- Pressed with a pen, it shifts a row of code sleeves endwise so that the owner can set a new code.
- Datum: x from the padlock's button end, y from the dial axis.
- The last sleeve ends at x 40.5, with an edge of 3.75 mm radius there. It must move 1.9 mm toward smaller x, against 2.7 N rising to 5.8 N, which must also lift the plunger again.
- Stud hole: 2.8 mm across at x 41, from y 12.3 to the body's edge at y 15. The stud must not stand out.
- Stops in the polycarbonate shells: a face at y 12.3 above, and a wall top at y 6.9 below, from x 42.5 to 43.5.
- Under y 8 it runs in a channel 2.6 mm wide, from x 37.3 to 42.5.
- A key drum turns beyond x 43.7. A spring fills y 0 to 1.5 below.
- Pen force up to 30 N. Rain and salt air. 200,000 a year.

The push comes in along y and the sleeve must move along x, so the piece is a wedge. At 45 degrees the spring can drive it back up. The stroke is 2.1 mm: 0.2 mm of idle travel, so that the ramp does not load the sleeve at rest, and 1.9 mm of shift.

A shoulder under the stud meets the upper stop. A ledge 0.7 mm long ends the stroke on the wall, landing 0.6 mm wide. Over the 2.4 mm thickness, 30 N gives about 21 MPa, which polycarbonate bears. The ledge ends at x 43.1, 0.6 mm short of the drum.

The 2.6 mm stud lies 0.2 mm below the body's edge. At full stroke the tip stands at y 1.75, above the spring.

It is die cast flat in zinc, parted at half its thickness, and nickel plated because the stud is open to rain.

CAD program (OpenSCAD, mm):

```openscad
// Reset plunger. Its 45 degree ramp meets the last sleeve's rim; its origin lies on the dial axis, at the button end of the body.

$fn = 96;
eps = 0.01;

DRAFT = 1;
SEAT_DRAFT = 0.6;
PLAY = 0.1;
BODY_R = 7;
SPAN = 8;
TOP_Y = SPAN + BODY_R;
DIAL_W = 4.2;
DIAL_MID = 28.1;
PITCH = 7.7;
DIALS_X = [for (k = [-1:1]) DIAL_MID + k * PITCH];
DIAL_WEB = 1;
SLEEVE_R = 4.1;
SLEEVE_EDGE = 0.3;
SLEEVE_X = 17.4;
TOOTH_L = 1.2;
TOOTH_Z = DIALS_X[0] + DIAL_W / 2 - DIAL_WEB - PLAY - TOOTH_L - SLEEVE_X;
STACK_END_X = SLEEVE_X + 3 * PITCH;
RESET_X = 41;
RESET_D = 2.6;
RESET_W = 2.8;
RESET_T = 2.4;
RESET_TIP_Y = 3.85;
RESET_STOP_Y = 6.9;
RESET_SHOULDER_Y = 12.3;
SLEEVE_SHIFT = 1.9;
RESET_IDLE = 0.2;
RESET_LEDGE = 0.7;
RESET_STROKE = SLEEVE_SHIFT + RESET_IDLE;

function lean(height, angle = SEAT_DRAFT) = height * tan(angle);

ramp = STACK_END_X + SLEEVE_R - lean(PITCH - TOOTH_Z) - SLEEVE_EDGE + RESET_IDLE;  // x + y along the ramp
left = RESET_X - RESET_W / 2;
right = RESET_X + RESET_W / 2;
nose = STACK_END_X - SLEEVE_SHIFT - PLAY;
stop_y = RESET_STOP_Y + RESET_STROKE;
rod_start = RESET_SHOULDER_Y - PLAY;
rod_end = TOP_Y - 2 * PLAY;

module outline() {
    polygon([
        [ramp - RESET_TIP_Y, RESET_TIP_Y],
        [right + RESET_LEDGE, RESET_TIP_Y],
        [right + RESET_LEDGE, RESET_SHOULDER_Y],
        [nose, RESET_SHOULDER_Y],
        [nose, ramp - nose]
    ]);
}

// Convex block, widest at mid thickness
module block() {
    hull() {
        linear_extrude(eps, center = true) outline();
        linear_extrude(RESET_T, center = true)
            offset(delta = -lean(RESET_T / 2, DRAFT)) outline();
    }
}

// Cutter for a convex 2D child, narrowest at mid thickness
module notch() {
    for (side = [0, 1])
        mirror([0, 0, side])
            hull() {
                linear_extrude(eps, center = true) children();
                translate([0, 0, RESET_T / 2])
                    linear_extrude(eps)
                        offset(r = lean(RESET_T / 2, DRAFT)) children();
            }
}

module rod() {
    length = rod_end - rod_start;
    translate([RESET_X, rod_start, 0])
        rotate([-90, 0, 0])
            rotate_extrude()
                polygon([
                    [0, 0],
                    [RESET_D / 2, 0],
                    [RESET_D / 2, length - PLAY],
                    [RESET_D / 2 - PLAY, length],
                    [0, length]
                ]);
}

union() {
    difference() {
        block();

        // Below the stop ledge
        notch()
            translate([right, RESET_TIP_Y - 1])
                square([RESET_LEDGE + 1, stop_y - RESET_TIP_Y + 1]);

        // Behind the nose, along its sloped back
        notch()
            polygon([
                [left, RESET_STOP_Y + 1],
                [left, RESET_SHOULDER_Y + 1],
                [2 * nose - left, RESET_SHOULDER_Y + 1],
                [2 * nose - left, RESET_STOP_Y - 1]
            ]);
    }
    rod();
}
```
